Four M5 socket screws hold a camera yoke to its pan axis; their heads lie sunk in the top of a 70 × 50 mm block, on a 44 mm circle, and are 8.5 mm across. They need a cover that keeps dust and dropped screws out and looks finished, as it is in view right under the camera. The block has one M5 thread in its centre, 10 mm deep, and its top is flush with the edges of two plates that bring its 50 mm width to 60 mm. The empty camera mount swings past 24 mm above the block. It tilts 61° either way about an axis 110 mm above the block, and a camera's base sits on it 43 mm below that axis. Nothing loads the cover; 120 a year, indoors.

The screw heads reach out to 44 + 8.5 = 52.5 mm, so a 70 mm disc covers them with margin and also hides most of the joints between block and plates.

One central M5 countersunk screw holds it. Its head lies flush, so nothing stands up to catch a camera strap. The disc is flat and 4 mm thick, which leaves 20 mm below the swinging mount. A 12 mm screw passes through it and has 8 mm of thread in the block.

Every surface is round about one axis. The cap is therefore turned from a sawn slug of 6061-T6, drilled and countersunk on the same lathe, and anodised to match the head. The rim has a 1 mm chamfer on top. The cap is this thin because its height costs tilt for cameras with long bases, which come down on it. The disc's top is 110 - 4 = 106 mm below the tilt axis. At the full 61° a base that reaches r ahead of the axis comes down to 43 × cos 61° + r × sin 61°, so r can be 97 mm at most; longer ones still lose some tilt. A 9 mm disc with a 4 mm crown would stop every base over 87 mm, and its height would serve only looks.

The model, in CadQuery:

```python
"""Pan cap."""

import cadquery as cq

PAN_CAP_D = 70
PAN_CAP_T = 4  # thin, so that a long camera base clears it at full tilt
CLEAR = {3: 3.4, 4: 4.5, 5: 5.5, 6: 6.6, 8: 9, 10: 11}
SUNK_HEAD = 2.24


def flat_disc(d, thickness):
    """A disc with a chamfered rim."""
    return (
        cq.Workplane("XZ")
        .polyline([(0, 0), (d / 2 - 0.5, 0), (d / 2, 0.5), (d / 2, thickness - 1), (d / 2 - 1, thickness), (0, thickness)])
        .close()
        .revolve(360, (0, 0), (0, 1))
    )


def make_pan_cap():
    return (
        flat_disc(PAN_CAP_D, PAN_CAP_T)
        .faces(">Z")
        .workplane(origin=(0, 0, PAN_CAP_T))
        .cskHole(CLEAR[5], SUNK_HEAD * 5, 90)
    )


result = make_pan_cap()
```
